A drone's tail is a roof of two panels, and this is the left half of its ridge. Datum is the centre plane, the aerofoil's mid-plane and the ridge's leading edge, with y aft. The ridge runs level for 48 mm, then slopes down at 30° for 26 to the panel, whose skins are 13.9 apart inside. The chord is 138 along the ridge, and grows forward down the slope to 142 at the panel. Both halves sit on a metal plate of 76 x 44 x 3, centred on y 46, with M3 screws from below at 10 and 30 from the centre and y 32 and 60. The panel's 8 mm carbon spar comes up the slope at y 66 and ends 6 below the bend; the plastic panel moves along it with heat. A 6 mm wide metal hinge block, 23 down the slope, puts its pin at y 96, and two 2.2 mm screws hold it from below, 9 and 18 ahead of the pin. The joint bends with about 2.5 N m. We need 150 a year, for -20 to 50 °C.

The bend between the halves ends up in four screws. With rows 20 mm apart, 2.5 N m gives 125 N, or 63 N for each of two screws. Threads cut in nylon would wear when the tail is taken apart, so the screws enter 5 mm metal inserts, melted into solid rails.

I sinter the piece in PA12, as it combines a bent aerofoil with sockets in three directions. The walls are 1.1 mm. Two rails, 8 mm wide, fill the height above the plate's seat, and the rear one runs into the spar's socket, so part of the load bypasses the thin skin. The seat is sunk until the plate lies about flush below.

The spar slides in an 8.25 mm bore with 2.5 mm of room beyond its end, because the plastic panel grows and the carbon does not. A 10 mm spigot reaches into the panel's skins and lines them up for glue. A pocket, open below, takes the hinge block, and three holes in the end face let the powder out.

The part in CadQuery (millimetres):

```python
"""Left apex. x runs down the slope from the bend, which lies 48 from the centre plane, and z stands square to the slope; the ridge's leading edge is at y = 1046."""

import math
from itertools import accumulate
import cadquery as cq

BOND = 0.15  # glue line
SEAM = 0.09  # from a formed shell's rim to its parting
TAIL_SLOPE = 30
APEX_X = 48
TAIL_LE, TAIL_SWEEP, TAIL_TE, TAIL_THICK, TAIL_WALL = 1046, -0.15, 1184, 0.049, 0.7
TAIL_CURVE = (0.34, 2, 1.9, 1)
PANEL_TOP = 26
PRINT_WALL = 1.1
TAIL_SPAR = (8, 6)
TAIL_SPAR_Y = 1112
SLIDE_PLAY, END_ROOM = 0.25, 2.5
CUTTER_CORNER = 1.7
END_GAP = 1
NOSE_GAP = 1.5
HINGE_WIDTH, HINGE_REACH, HINGE_EYE, HINGE_SEAT, HINGE_SCREWS_Y, HINGE_PLAY, HINGE_WALL = 6, 22, 7.5, -1.75, (-9, -18), 0.2, 3.5  # the blocks, which are screwed in from below
RUDDER_FOOT, RUDDER_Y = 550, 1142
RUDDERVATOR = dict(length=RUDDER_FOOT - PANEL_TOP - END_GAP, nose=(5.5, 5.5))
APEX_PLATE, APEX_PLATE_Y, APEX_SEAT, APEX_SCREWS, INSERT = (76, 44, 3.04), 1092, -3.8, [(x, y) for x in (10, 30) for y in (-14, 14)], (4, 5)
SIDES = (1, -1)


def sin(angle):
    return math.sin(math.radians(angle))


def cos(angle):
    return math.cos(math.radians(angle))


def turned(angle):
    return cq.Location((0, 0, 0), (0, 1, 0), angle)


def block(x0, x1, y0, y1, z0, z1, plane="XY"):
    return cq.Workplane(plane).workplane(offset=z0).center(x0, y0).box(x1 - x0, y1 - y0, z1 - z0, centered=False)


def spanwise(d, y, x0, x1):
    return cq.Workplane("YZ", origin=(x0, y, 0)).circle(d / 2).extrude(x1 - x0)


def root_of(f, low, high):
    for _ in range(32):
        middle = (low + high) / 2
        low, high = (middle, high) if f(middle) < 0 else (low, middle)
    return low


def steps(start, end, count):
    return [start + (end - start) * k / count for k in range(count + 1)]


def quadrant(p, q, count):
    """Points on a^p + b^q = 1, from (0, 1) to (1, 0)."""
    turns = [90 * k / count for k in range(1, count)]
    reach = [root_of(lambda r: (r * sin(t)) ** p + (r * cos(t)) ** q - 1, 0, 1.5) for t in turns]
    return [(0, 1), *((r * sin(t), r * cos(t)) for r, t in zip(reach, turns)), (1, 0)]


def contour(le, te, crest_z, curve):
    """One side of an aerofoil, as (y, z) from the leading to the trailing edge."""
    share, n, p, q = curve
    crest = le[0] + share * (te[0] - le[0])
    nose = [(crest + (le[0] - crest) * a, le[1] + (crest_z - le[1]) * b) for a, b in quadrant(n, n, 14)[:0:-1]]
    return nose + [(crest + (te[0] - crest) * a, te[1] + (crest_z - te[1]) * b) for a, b in quadrant(p, q, 16)]


def grown(line, by, side):
    """A contour across x, moved out along its normals; its leading edge keeps its height."""
    ways = [line[min(k + 1, len(line) - 1)] - line[max(k - 1, 0)] for k in range(len(line))]
    return [line[0] - cq.Vector(0, by, 0), *(p + cq.Vector(0, -t.z, t.y).normalized() * (side * by) for p, t in zip(line[1:], ways[1:]))]


def tail_foil(x, side):
    le = TAIL_LE + TAIL_SWEEP * x
    return (le, side * SEAM), (TAIL_TE, side * SEAM), side * TAIL_THICK * (TAIL_TE - le), TAIL_CURVE


def tail_line(x, side):
    return [cq.Vector(x, y, z) for y, z in contour(*tail_foil(x, side))]


def foil_wires(xs, by, last=30):
    """Closed outlines of an aerofoil, so far outside its inner contours. They end where it gets thinner than 1.2."""
    sections = [[grown(tail_line(x, side), by, side) for side in SIDES] for x in xs]
    first = 1 + (by < -0.3)
    last = min(last, *(max(k for k in range(31) if upper[k].z - lower[k].z > 1.2) for upper, lower in sections))
    rounds = [[*upper[last:first - 1:-1], (upper[0] + lower[0]) * 0.5, *lower[first:last + 1]] for upper, lower in sections]
    run = [0, *accumulate(math.sqrt((b - a).Length) for a, b in zip(rounds[0], rounds[0][1:]))]
    return [cq.Wire.assembleEdges([cq.Edge.makeSpline(points, parameters=run), cq.Edge.makeLine(points[-1], points[0])]) for points in rounds]


def foil_solid(x0, x1, by):
    return cq.Solid.makeLoft(foil_wires(steps(x0, x1, 3), by, 26 if by > -1 else 25))


PANEL_EDGE = RUDDER_Y - RUDDERVATOR["nose"][0] - NOSE_GAP
TAIL_SPAR_SPAN = (6.2, RUDDER_FOOT + END_GAP + 1.8)
APEX_HINGE = cq.Plane.XY(origin=(RUDDER_FOOT - RUDDERVATOR["length"] - END_GAP - HINGE_WIDTH / 2, RUDDER_Y, 0))


def hinge_pad():
    """Round a hinge block's seat, on the side that leads away from the control surface."""
    return block(-HINGE_WIDTH / 2 - HINGE_WALL, HINGE_WIDTH / 2 - 0.5, -HINGE_REACH - 2, HINGE_EYE / 2 + HINGE_WALL, -20, 20, APEX_HINGE)


def hinge_seat():
    """Open below, with the pilot holes for the block's screws."""
    half, r = HINGE_WIDTH / 2 + HINGE_PLAY, HINGE_EYE / 2 + HINGE_PLAY
    pilots = cq.Workplane(APEX_HINGE).workplane(offset=HINGE_SEAT).pushPoints([(0, y) for y in HINGE_SCREWS_Y]).circle(1.7 / 2).extrude(5.3)
    return (
        block(-half, half, -HINGE_REACH - HINGE_PLAY, 0, -20, HINGE_SEAT, APEX_HINGE)
        .union(block(-half, half, -r - CUTTER_CORNER, r, -20, r, APEX_HINGE))
        .union(pilots)
    )


def make_left_apex():
    level = turned(-TAIL_SLOPE) * cq.Location((-APEX_X, 0, 0))
    seat = cq.Plane(level * cq.Location((0, APEX_PLATE_Y, APEX_SEAT)))

    def solid(by, start, end):
        corner, foot = foil_wires((0, end), by, 30 if by > 0 else 27)
        return cq.Solid.makeLoft([corner.moved(level * cq.Location((start, 0, 0))), corner.moved(turned(-TAIL_SLOPE / 2)), foot], True)

    hollow = cq.Workplane(obj=solid(TAIL_WALL - PRINT_WALL, 2, PANEL_TOP - 5))
    for y in sorted({y for _, y in APEX_SCREWS}):
        hollow = hollow.cut(block(0, 90, y - 4, y + 4, -60, 20, seat))

    plate = (
        cq.Workplane(seat)
        .workplane(offset=-5)
        .placeSketch(cq.Sketch().rect(APEX_PLATE[0] + 0.6, APEX_PLATE[1] + 0.6).vertices().fillet(4))
        .extrude(5)
    )
    inserts = cq.Workplane(seat).workplane(offset=-1).pushPoints(APEX_SCREWS).circle(INSERT[0] / 2).extrude(INSERT[1] + 2.5)

    part = (
        cq.Workplane(obj=solid(TAIL_WALL, BOND / 2, PANEL_TOP))
        .union(cq.Workplane(obj=foil_solid(PANEL_TOP - 2, PANEL_TOP + 10, -0.15)))
        .cut(hollow)
        .cut(cq.Workplane(obj=foil_solid(PANEL_TOP, PANEL_TOP + 12, -1.3)))
        .cut(block(PANEL_TOP, PANEL_TOP + 20, PANEL_EDGE, TAIL_TE + 10, -20, 20))
        .union(block(1, APEX_PLATE[0] / 2 + 2, -APEX_PLATE[1] / 2 - 1.5, APEX_PLATE[1] / 2 + 1.5, -1.8, 1.6, seat))
        .union(spanwise(TAIL_SPAR[0] + 2.4, TAIL_SPAR_Y, 2, PANEL_TOP + 10))
        .cut(plate)
        .cut(inserts)
        .cut(spanwise(TAIL_SPAR[0] + SLIDE_PLAY, TAIL_SPAR_Y, TAIL_SPAR_SPAN[0] - END_ROOM, PANEL_TOP + 11))
        .union(hinge_pad().intersect(cq.Workplane(obj=foil_solid(PANEL_TOP - 15, PANEL_TOP + 5, 0.2))))
        .cut(hinge_seat())
    )
    for d, y in ((7, APEX_PLATE_Y - 30), (7, APEX_PLATE_Y), (4, RUDDER_Y + 10)):  # they let the powder out
        part = part.cut(spanwise(d, y, PANEL_TOP - 8, PANEL_TOP + 1))
    return part


result = make_left_apex()
```
